A spraying drone's frame is two plates with the arm clamps between them. Design the upper one. Origin: the aircraft's middle; nose toward −y; arms at 45° to the axes.

- Each arm has clamps 104 and 152 mm out to their middles, each 14 mm thick along the arm. Each clamp offers tapped M4 holes 15.5 mm either side of the arm's axis, and has sunk screws at 25 mm that need a 3 mm key after this part is on.
- Canopy pillars: M3 screws at x = ±102, y = ±36 mm.
- Four motor plugs, 56 mm from the middle and below this part, are pushed in last, by hand.
- Electronic modules lie below at y = −112 and +116 mm; two aerial leads drop to the rear one.
- Room inside the canopy: 139 mm to the flanks, 164 mm to the arm faces and tail, 174 mm to the nose.
- Full thrust pushes about 1.6 kN inward along each arm.
- 120 a year; light.

The load lies in the plate's own plane, so a flat 3 mm sheet of 6061-T6 does the work, cut by laser in one go with no tapped holes. It is 266 mm wide and 300 mm long, inside the canopy with room to spare.

A hand must reach the plugs, so the middle is open: an octagon 168 mm across its flats, with 12 mm corners. Its edge stays 13 mm inside the inner clamps. A 44 × 24 mm window lies near each end, and the rear one passes the aerial leads.

The weakest section is the middle line from nose to tail, which loses both the opening and the windows. It keeps 2 × 42 × 3 = 252 mm². Two arms push 2 × 1.6 × 0.71 = 2.3 kN across it, an average of 9 MPa.

Sixteen 4.5 mm holes take the clamps' screws, and sixteen 5 mm holes let the key through.

The model, in CadQuery:

```python
"""Top plate."""

import math
import cadquery as cq

SIDES = (-1, 1)
CLEAR = {3: 3.4, 4: 4.5, 5: 5.5, 8: 8.5}
ARM_HEADINGS = (225, 315, 45, 135)
BODY_SIDE, BODY_ARM, BODY_NOSE, BODY_TAIL = 143, 168, 178, 168  # from the centre to the flank, arm face, nose and tail
CANOPY_SCREWS = [(sx * 102, sy * 36) for sx in SIDES for sy in SIDES]
PLATE_T = 3
PLATE_INSET = (10, 8, 28, 18)  # from flank, arm face, nose and tail
CLAMP_HOLE = 25
CLAMP_RADII = (104, 152)
ROOF_HOLE = 15.5
HATCH_R, PLATE_WINDOW, KEY_HOLE = 84, (44, 24, 122), 5


def body_plan(side, arm, nose, tail):
    """The body's outline: two flanks, four arm faces, and arcs for nose and tail."""
    near = arm * math.sqrt(2) - side
    return (
        cq.Workplane("XY")
        .moveTo(near, -side)
        .lineTo(side, -near)
        .lineTo(side, near)
        .lineTo(near, side)
        .threePointArc((0, tail), (-near, side))
        .lineTo(-side, near)
        .lineTo(-side, -near)
        .lineTo(-near, -side)
        .threePointArc((0, -nose), (near, -side))
        .close()
    )


def spread(frames, spots):
    """Each spot in each frame."""
    return [(frame * cq.Location((x, y, 0))).toTuple()[0][:2] for frame in frames for x, y in spots]


ARMS = [cq.Location((0, 0, 0), (0, 0, 1), heading) for heading in ARM_HEADINGS]
CLAMPS = [arm * cq.Location((r, 0, 0)) for arm in ARMS for r in CLAMP_RADII]
CLAMP_HOLES, ROOF_HOLES = ([(0, s * y) for s in SIDES] for y in (CLAMP_HOLE, ROOF_HOLE))


def plate_outline():
    return body_plan(*(size - inset for size, inset in zip((BODY_SIDE, BODY_ARM, BODY_NOSE, BODY_TAIL), PLATE_INSET)))


width, length, y = PLATE_WINDOW
half = HATCH_R * math.tan(math.pi / 8)  # half a side of the octagon
hatch = (
    cq.Workplane("XY")
    .polyline(
        [
            (HATCH_R, -half),
            (HATCH_R, half),
            (half, HATCH_R),
            (-half, HATCH_R),
            (-HATCH_R, half),
            (-HATCH_R, -half),
            (-half, -HATCH_R),
            (half, -HATCH_R),
        ]
    )
    .close()
    .extrude(PLATE_T)
    .edges("|Z")
    .fillet(12)
)
windows = (
    cq.Workplane("XY")
    .pushPoints([(0, -y), (0, y)])
    .rect(width, length)
    .extrude(PLATE_T)
    .edges("|Z")
    .fillet(8)
)
plate = (
    plate_outline()
    .extrude(PLATE_T)
    .edges("|Z")
    .fillet(8)
    .cut(hatch)
    .cut(windows)
    .faces(">Z")
    .workplane(origin=(0, 0, 0))
    .pushPoints(spread(CLAMPS, ROOF_HOLES))
    .hole(CLEAR[4])
    .pushPoints(spread(CLAMPS, CLAMP_HOLES))  # a key reaches the clamps' screws
    .hole(KEY_HOLE)
    .pushPoints(CANOPY_SCREWS)
    .hole(CLEAR[3])
)

result = plate
```
